At the end of each arm of a spraying drone, a housing joins motor, arm tube and motor controller; 2,000 are needed a year. Take the datum where the upright motor axis crosses the tube's axis. The 40 mm tube, bored 37, ends 60 mm from it, has a 4.1 mm hole underneath at 85 mm, and is held from above by a separate half-clamp with M4 threads at 73 and 97 mm, 24.5 mm to each side. The motor's foot, 49 mm across, sits 8 mm up, bedded in flange sealant, with a 27 mm spigot and four M4 threads on an 18 mm radius. Its leads come down through an 11 mm grommet 33 mm outboard. A gasketed cover closes the underside 26 mm down, with four M3 screws on a 39.5 mm radius, and carries an 81 mm controller, which is notched to 35.7 mm from the axis round the screws' bosses. The arm's leads enter through a 14 mm seal 8 mm below the axis. The motor lifts with 147 N and twists with 5.35 N m; everything is hosed down.

A die pays at 2,000 a year, and one casting can be drum, deck and lower half of the tube clamp, so the pod is die cast in A380 and powder coated. The wall grows from 2.6 mm at the rim, as its draft asks, and the deck is 3 mm under the motor.

The clamp grips 48 mm of tube. At the tube's end the thrust's moment is only 147 N x 0.06 m = 8.8 N m. A 1 mm gap to the upper half lets the screws draw. A cast peg of 3.9 mm in the tube's hole sets the motor upright within about 0.3 degrees.

The motor's seat is cast 0.4 mm proud and then milled with the spigot's bore, because the casting alone isn't true enough. The rim stands back 0.8 mm for the gasket, while the screw bosses meet the cover metal to metal. But these screws stand 39.5 mm from the axis and the gasket only begins at 41.9 mm, so bare metal contact alone wouldn't keep a hose's jet from forcing water up past their heads, through the cover's holes, to the controller. All four heads are therefore bedded in neutral-cure silicone when the cover goes on: it sets on painted metal and doesn't corrode the controller. It is renewed each time the cover has been off. Water that creeps in along the tube leaves by a 5 mm drain between the tube's end and the drum. Four small windows open the trough's underside.

The model, in CadQuery:

```python
"""Pod."""

import math
import cadquery as cq

REACH = 675  # centre to rotor
TUBE_D, TUBE_BORE = 40, 37
OUTER_TUBE = (345, 615)
CLEAR = {3: 3.4, 4: 4.5, 5: 5.5}  # clearance holes
CORE = {2.5: 2.05, 3: 2.5, 4: 3.3, 5: 4.2, 6: 5}  # tap drills
PEG_HOLE = 4.1
POD_R, POD_TOP, POD_FOOT, POD_WALL, POD_DECK, SEAT_RISE, CLAMP_GAP = 45, 8, -26, 2.6, 3, 0.6, 1
POD_PEG = (-85, 2)
THIN_GAP = 0.8
TROUGH_R, TROUGH_END, POD_SCREWS, POD_SCREW_Y, POD_BOSS_H = 22.5, -108, (-73, -97), 24.5, 11
TROUGH_WINDOWS, TROUGH_WINDOW_Y, TROUGH_WINDOW_D = (-64, -86), 10.5, 7
TROUGH_DRAIN_X, TROUGH_DRAIN_D = -54, 5  # in the floor between the tube's end and the pod, so that no water stands on the leads' seal
COVER_SCREW_R = 39.5  # inside the gasket, so the heads are bedded in silicone
MOTOR_SCREW_R, PILOT_D, PHASE_HOLE, POD_WAY = 18, 27, (33, 11), (-8, 14)
CARRIER_D = 49


def tan(a):
    return math.tan(math.radians(a))


def around(r, a):
    return r * math.cos(math.radians(a)), r * math.sin(math.radians(a))


def turned(points):
    """A solid of revolution about Z from half a section: (radius, z)."""
    return cq.Workplane("XZ").polyline(points).close().revolve(360, (0, 0, 0), (0, 1, 0))


def boss(x, y, z0, z1, d, draft=1.5):
    """A round boss that is d across at its free end z1, and grows toward z0."""
    height = abs(z1 - z0)
    return cq.Solid.makeCone(d / 2, d / 2 + height * tan(draft), height, cq.Vector(x, y, z1), cq.Vector(0, 0, z0 - z1))


def rod(start, along, d, length):
    return cq.Solid.makeCylinder(d / 2, length, cq.Vector(*start), cq.Vector(*along))


def rib(x, y, length, width, z0, z1, angle=0, draft=1, r=0):
    """A rib or wall of that size at its free end z1, which grows toward z0."""
    grow = abs(z1 - z0) * tan(draft)
    ends = []
    for z, g in ((z0, grow), (z1, 0)):
        end = cq.Sketch().rect(length + 2 * g, width + 2 * g)
        if r:
            end = end.vertices().fillet(r + g)
        ends.append(end.moved(cq.Location(cq.Vector(0, 0, z))))
    return (
        cq.Workplane("XY")
        .placeSketch(*ends)
        .loft(ruled=True)
        .rotate((0, 0, 0), (0, 0, 1), angle)
        .translate((x, y, 0))
    )


def tapped(at, m, thread):
    """The tool for an upward tapped hole; threads stand at their major diameter."""
    r, depth = CORE[m] / 2, thread + 2.5
    return turned([(0, -0.5), (m / 2, -0.5), (m / 2, thread), (r, thread), (r, depth), (0, depth + r / tan(59))]).translate(at)


UP = (0, 0, 1)
PARTING = -CLAMP_GAP / 2
TUBE_END_X = OUTER_TUBE[1] - REACH
POD_SCREW_PLACES = [(x, s * POD_SCREW_Y) for x in POD_SCREWS for s in (-1, 1)]
COVER_SCREWS = [around(COVER_SCREW_R, a) for a in range(45, 360, 90)]
MOTOR_SCREWS = [around(MOTOR_SCREW_R, a) for a in range(45, 360, 90)]
SEAT_R = CARRIER_D / 2 + 0.5


def trough(end):
    """Half of the tube clamp's outside, below the split, from its mouth to end."""
    half = cq.Workplane(obj=rod((TROUGH_END, 0, 0), (1, 0, 0), 2 * TROUGH_R, end - TROUGH_END))
    return half.intersect(rib((TROUGH_END + end) / 2, 0, end - TROUGH_END - 1.5, 60, PARTING, -26, draft=1.5))


def pod_clamp_cores():
    """The tube's seat with the peg that clocks it, the leads' way past its end, and the screws' holes."""
    seat = rod((TROUGH_END - 1, 0, 0), (1, 0, 0), TUBE_D, TUBE_END_X - TROUGH_END + 1).cut(
        rod((POD_PEG[0], 0, -TUBE_D / 2 - 1), UP, PEG_HOLE - 0.2 + 0.0, POD_PEG[1] + 1)
    )
    way = rod((TUBE_END_X, 0, 0), (1, 0, 0), TUBE_BORE, 20).cut(boss(0, 0, POD_FOOT, POD_TOP + 20, 2 * POD_R + 0.2, 0.8))
    return [seat, way] + [boss(x, y, PARTING + 1, -POD_BOSS_H - 1, CLEAR[4], 1) for x, y in POD_SCREW_PLACES]


def pod_deck_cores():
    return [boss(x, 0, POD_TOP - POD_DECK - 1, POD_TOP + 1, d, 1.5) for x, d in (PHASE_HOLE, (0, PILOT_D - 1.4))]


r, inner, deck = POD_R, POD_R - POD_WALL, POD_TOP - POD_DECK

pod = turned(
    [
        (0, POD_FOOT),
        (r - 0.5, POD_FOOT),
        (r, PARTING),
        (r - 0.3, POD_TOP - SEAT_RISE),
        (SEAT_R + 1, POD_TOP - SEAT_RISE),
        (SEAT_R, POD_TOP),
        (0, POD_TOP),
    ]
)
pod = pod.edges(cq.selectors.RadiusNthSelector(-2)).fillet(1.5)  # the deck's outer edge

pod = pod.union(trough(-36))
for x in POD_SCREWS:
    pod = pod.union(rib(x, 0, 9, 2 * POD_SCREW_Y + 9, PARTING, -POD_BOSS_H, draft=1.5, r=4.4))

room = turned([(0, POD_FOOT), (inner - 0.5, POD_FOOT), (inner - 1.3, deck), (0, deck)]).faces(">Z").edges().fillet(1.5)
for a in range(45, 360, 90):
    room = room.cut(rib(*around(COVER_SCREW_R + 3, a), 12.2, 6.2, deck + 1, POD_FOOT - 1, a, 1.2, 3))
pod = pod.cut(room)

for core in pod_clamp_cores() + pod_deck_cores():
    pod = pod.cut(core)
for x in TROUGH_WINDOWS:
    for s in (-1, 1):
        pod = pod.cut(boss(x, s * TROUGH_WINDOW_Y, -TROUGH_R, -POD_BOSS_H - 2, TROUGH_WINDOW_D, 2))
pod = pod.cut(boss(TROUGH_DRAIN_X, 0, -TROUGH_R - 1, 1 - TUBE_BORE / 2, TROUGH_DRAIN_D, 5))

# the rim stands back for the gasket; the screws' bosses meet the cover
pod = pod.cut(cq.Workplane("XY", origin=(0, 0, POD_FOOT)).circle(r).circle(inner - 0.55).extrude(THIN_GAP))

pod = pod.cut(rod((0, 0, deck), UP, PILOT_D, 5))
for x, y in MOTOR_SCREWS:
    pod = pod.cut(rod((x, y, deck), UP, CLEAR[4], 5))
for x, y in COVER_SCREWS:
    pod = pod.cut(tapped((x, y, POD_FOOT), 3, 7))
pod = pod.cut(rod((-POD_R - 2, 0, POD_WAY[0]), (1, 0, 0), POD_WAY[1], 8))

result = pod
```
